- 1,500 a year: one in each shoulder and one in the neck of a service robot. It joins a servo's two output faces to the flange of a hollow shaft, square to the servo's axis.
- Datum: the servo's axis, along y; z runs to the shaft, x across.
- Servo: horn and idler discs of 20 mm, outer faces 40 mm apart, each with four M2.5 threads on a 14 mm circle. The case needs 16 mm of radius toward the shaft.
- Shaft flange: at z 30, M3 threads at x ±7.5, y ±14.5. Leads pass its centre in a split nylon snap bush, which needs a 10 mm way, 5 mm long.
- Shoulder shells take an M2.5 screw along y at z 16. Neck shells take M2.5 screws along x at y ±22.5, z 22.5.
- Peak torque in a shoulder: 4.5 N m about the servo's axis and 4.5 N m about the shaft's, both at once. In the neck: 0.8 and 6.1 N m.
- Room: inside a sphere of 51 mm radius about the datum. In a shoulder, the upper arm's sleeve turns about the servo's axis beside the cheeks, and its edge runs 15 mm from that axis.

Seen along x, this is a plain U, and it is needed 1,500 times a year. That suits a channel extrusion in 6061-T6, sawn into 25 mm slices, far better than hollowing out blocks.

An extruded gap isn't true enough for a servo, so the cheeks come with metal to spare and are milled where horn and idler bear. That leaves 40.3 mm between the seats, 0.3 mm more than the servo, with a 0.5 mm lead-in at the mouth. The noses are chamfered 5 mm, so that their corners stay within 13.9 mm of the servo's axis and clear the upper arm's sleeve by 1.1 mm.

Only the horn's cheek carries the servo's own torque. It is 5.3 x 25 mm, and where the neck shells' threads cut into its edges a section modulus of about 320 mm³ remains, so 4.5 N m gives 14 MPa. The torque about the shaft pushes the two cheeks opposite ways along x: in a shoulder with 113 N each, 22.5 mm from those threads, which adds 8 MPa. The sum, 22 MPa, is under a tenth of the alloy's yield strength, and the neck's loads give 13 MPa. The thickness serves the threads more than the strength: the neck shells' M2.5 holes run 6 mm into the cheeks' edges.

The base is 5 mm thick, with the 10 mm way between its four screws. All holes are made in one jig, and every slice gets the full set, so shoulder and neck use the same piece.

CAD program (build123d, mm):

```python
"""Yoke."""

import math
from build123d import *

PITCH = {2: 0.4, 2.5: 0.45, 3: 0.5, 4: 0.7, 5: 0.8}
CLEAR = {2: 2.4, 2.5: 2.9, 3: 3.4, 4: 4.5, 5: 5.5}
LEAD = 0.5
LARGE = dict(nose=10, tail=35, wide=12.5, high=16, face=20, horn=20, circle=14, m=2.5, holes=[(x, y) for x in (-18, -30) for y in (-8.5, 8.5)])
FORK_PLAY = 0.3
YOKE_W, YOKE_T, YOKE_NOSE, YOKE_CHAMFER, YOKE_BASE, YOKE_STOCK = 25, 5, 11, 5, 30, 0.3  # the last: how far the raw cheeks stand inside the servo's faces; 0.45 is milled off each where horn and idler bear
YOKE_HOLES = [(x, y) for x in (-7.5, 7.5) for y in (-14.5, 14.5)]
YOKE_WAY = 10
CAP_HOLE_Z = 16
NECK_HOLE_Z = 22.5
X, Y, Z = Vector(1, 0, 0), Vector(0, 1, 0), Vector(0, 0, 1)
HIGH = (Align.CENTER, Align.CENTER, Align.MAX)


def facing(at, way):
    """A seat: its z points to where the screw comes from."""
    return Plane(at, z_dir=way).location


def up(z):
    return Pos(0, 0, z)


def across(half):
    """A half outline and its mirror image, in one run."""
    return [(-x, v) for x, v in half[::-1] if x] + list(half)


def circle(d, count=4):
    return [(d / 2 * math.cos(a), d / 2 * math.sin(a)) for a in (math.radians(45 + 360 * k / count) for k in range(count))]


def spots(points, z=0.0, way=Z):
    return [facing((x, y, z), way) for x, y in points]


def upright(points, y, way):
    return [facing((x, y, z), way) for x, z in points]


def drilled(seats, d, reach=8):
    """Holes through what lies within reach of each seat."""
    with Locations(*seats):
        Cylinder(d / 2, 2 * reach, mode=Mode.SUBTRACT)


def tapped(seats, m, depth):
    """Blind threads, drilled three pitches deeper."""
    with Locations(*seats):
        Cylinder(m / 2, depth, align=HIGH, mode=Mode.SUBTRACT)
        Cylinder((m - PITCH[m]) / 2, depth + 3 * PITCH[m], align=HIGH, mode=Mode.SUBTRACT)


SIDES = [Rot(0, 0, 0), Rot(0, 0, 180)]  # left, right
CHEEK_Y = LARGE["face"] + YOKE_T
NECK_SEATS = [facing((YOKE_W / 2, side * (CHEEK_Y - YOKE_T / 2), NECK_HOLE_Z), X) for side in (1, -1)]


def yoke_section():
    inner = LARGE["face"] - YOKE_STOCK
    with BuildSketch() as channel:
        Polygon(*across([(CHEEK_Y, YOKE_BASE), (CHEEK_Y, -YOKE_NOSE), (inner, -YOKE_NOSE), (inner, YOKE_BASE - YOKE_T)]), align=None)
        fillet(channel.vertices().group_by(Axis.Y)[1], 1)
    return channel.sketch


seat = LARGE["face"] + FORK_PLAY / 2
with BuildPart() as yoke:
    with BuildSketch(Plane.YZ):
        add(yoke_section())
        Polygon(*across([(seat, YOKE_NOSE), (seat, LEAD - YOKE_NOSE), (seat + LEAD, -YOKE_NOSE)]), align=None, mode=Mode.SUBTRACT)
    extrude(amount=YOKE_W / 2, both=True)
    with BuildSketch(Plane.XZ):
        Polygon(*across([(YOKE_W / 2, YOKE_BASE), (YOKE_W / 2, YOKE_CHAMFER - YOKE_NOSE), (YOKE_W / 2 - YOKE_CHAMFER, -YOKE_NOSE)]), align=None)
    extrude(amount=CHEEK_Y, both=True, mode=Mode.INTERSECT)
    drilled(upright(circle(LARGE["circle"]), 0, Y), CLEAR[2.5], 2 * CHEEK_Y)
    drilled(upright([(0, CAP_HOLE_Z)], 0, Y), 2.5, 2 * CHEEK_Y)
    drilled(spots(YOKE_HOLES, YOKE_BASE), CLEAR[3])
    drilled([up(YOKE_BASE)], YOKE_WAY)
    tapped([side * s for side in SIDES for s in NECK_SEATS], 2.5, 6)

result = yoke.part
```
